The floor under six powder hoppers and their drives in a dispenser's head; together they weigh 150 N. Measures (x, y) are from the cabinet's middle and front.

- It is lowered through an opening, x ±245, y 68 to 418, past brackets beyond x ±228, y 230 to 290.
- It rests on ledges beyond x ±226, with M4 nuts at (±234, 105) and (±234, 355); the two ledges may lie up to 2 mm off each other.
- A funnel, 62 x 204, rises through it at (0, 230).
- M4 threads: (0, 108), (0, 352), (±195, 185), (±195, 275).
- Below hangs a solenoid: screws at (-90, 140) and (-90, 170), axis 15 mm under the deck, plunger 11 mm thick, pointing forward to y 78. It must not fall out.
- A 20 mm fork reaches down to it, moving between y 86 and 104.
- M12 sensor at (-46, 96); 30 mm cable grommet at (-221, 396).
- 200 a year.

I use one sheet of 1.5 mm stainless 304, laser cut, since most of the work is holes. It is 486 mm wide, to pass the opening, and notched at both sides for the brackets.

The funnel's way, 66 x 208 mm, leaves only a 50 mm strip in front and one behind, so both edges are folded. The rear fold, 18 mm, goes up. Half the load on the rear strip gives 37.5 N x 126 mm x 15 / 2,080 = 34 MPa. The front fold goes down 24 mm and so stands before the plunger's end and keeps it in.

A tab at the left rear carries the grommet. The fork gets a 23 x 21 mm window.

The ledge screws go through 9 x 5 mm slots, running front to rear at the left and across at the right, to take up the welding error. Six 5.4 mm holes take M4 clinch nuts.

The model, in CadQuery:

```python
"""Deck. Folded up at the rear, and down at the front, where it keeps the solenoid's plunger in."""

import math
import cadquery as cq

WALL = 1.5
STAY_X = 227
STAY_PIN = (260, 585)
STAY_FOOT = 60
M4_CLEAR = 4.5
M12_CLEAR = 12.5
M4_SLOT = (9, 5)  # for screws in two welded pieces, which may lie 2 off each other
CLINCH_HOLE = {3: 4.2, 4: 5.4, 5: 6.4}
POWDER_X, POWDER_Y, POWDER_PITCH, SCREW_Z = 20, 230, 90, 508  # two banks of three face each other over the funnel
STAND_H = 24
BULKHEAD_Y = 162
BULKHEAD_SCREWS = [(s * POWDER_PITCH / 2, BULKHEAD_Y + 13) for s in (-1, 1)]
DECK_TOP, DECK_HALF, DECK_Y, DECK_FLANGES, DECK_TAB = SCREW_Z - STAND_H, 243, (76, 384), (24, 18), (-198, 417)
DECK_LOW = DECK_TOP - WALL
DECK_SCREWS = [(x, POWDER_Y + y) for x in (-234, 234) for y in (-125, 125)]
DECK_GROMMET = (-221, 396)
SHUTTER_T = 2
STROKE = 16
POST_SPOTS = [(0, POWDER_Y + s * 122) for s in (-1, 1)]
SOLENOID_SCREWS = (-14, -44)
SOLENOID_AT = (-90, 126)
FORK_Y, FORK_WIDTH, SHUTTER_SENSOR = 88, 20, (-46, 96)
FUNNEL_MOUTH = 102
FUNNEL_WIDTH = 62
FUNNEL_PLAY = 2
FUNNEL_WAY = (FUNNEL_WIDTH + 2 * FUNNEL_PLAY, 2 * (FUNNEL_MOUTH + FUNNEL_PLAY))


def flange(x0, x1, y, z, out, up, t, height):
    """A square flange from x0 to x1 on the edge of a flat's outer face at y, z; out and up are its directions (1 or -1) along Y and Z."""
    def at(u, v):
        return (y + out * u, z + up * v)

    c = math.sqrt(0.5)
    return (
        cq.Workplane("YZ", origin=(x0, 0, 0))
        .moveTo(*at(0, 0))
        .threePointArc(at(2 * t * c, 2 * t * (1 - c)), at(2 * t, 2 * t))
        .lineTo(*at(2 * t, height))
        .lineTo(*at(t, height))
        .lineTo(*at(t, 2 * t))
        .threePointArc(at(t * c, t * (2 - c)), at(0, t))
        .close()
        .extrude(x1 - x0)
    )


def windows(spots, width, height, radius, depth=4):
    """Punches with rounded corners through the deck's sheet."""
    return (
        cq.Workplane("XY", origin=(0, 0, DECK_LOW))
        .pushPoints(spots)
        .rect(width, height)
        .extrude(depth, both=True)
        .edges("|Z")
        .fillet(radius)
    )


def in_banks(spots):
    """Places in a bank of powder units, as they lie on the deck."""
    return [(s * (POWDER_X + y), POWDER_Y - s * x) for s in (-1, 1) for x, y in spots]


DECK_RING_HOLE = 30

(tab_x, tab_y), (down, up), (x, y) = DECK_TAB, DECK_FLANGES, SOLENOID_AT
front, rear = DECK_Y[0] + 2 * WALL, DECK_Y[1] - 2 * WALL

deck = (
    cq.Workplane("XY", origin=(0, 0, DECK_LOW))
    .polyline([(-DECK_HALF, front), (DECK_HALF, front), (DECK_HALF, rear), (tab_x + 2, rear), (tab_x + 2, rear - 2), (tab_x, rear - 2), (tab_x, tab_y), (-DECK_HALF, tab_y)])
    .close()
    .extrude(WALL)
    .edges("|Z and >Y")
    .fillet(4)
)

for spots, d in (
    ([(x, y - back) for back in SOLENOID_SCREWS], M4_CLEAR),
    (POST_SPOTS + in_banks(BULKHEAD_SCREWS), CLINCH_HOLE[4]),
    ([SHUTTER_SENSOR], M12_CLEAR),
    ([DECK_GROMMET], DECK_RING_HOLE),
):
    deck = deck.pushPoints(spots).circle(d / 2).cutThruAll()

deck = (
    deck
    .cut(windows([(0, POWDER_Y)], *FUNNEL_WAY, 2))
    .cut(windows([(x, FORK_Y + (STROKE - SHUTTER_T) / 2)], FORK_WIDTH + 3, STROKE + SHUTTER_T + 3, 1))
    .cut(windows([(s * DECK_HALF, STAY_PIN[0]) for s in (-1, 1)], 2 * (DECK_HALF - STAY_X) + 2, STAY_FOOT + 6, 4))  # passes the stays' brackets
    .cut(windows(DECK_SCREWS[:2], *M4_SLOT[::-1], 2))
    .cut(windows(DECK_SCREWS[2:], *M4_SLOT, 2))
    .union(flange(-DECK_HALF, DECK_HALF, front, DECK_TOP, -1, -1, WALL, down))
    .union(flange(tab_x + 2, DECK_HALF, rear, DECK_LOW, 1, 1, WALL, up))
)

result = deck
```
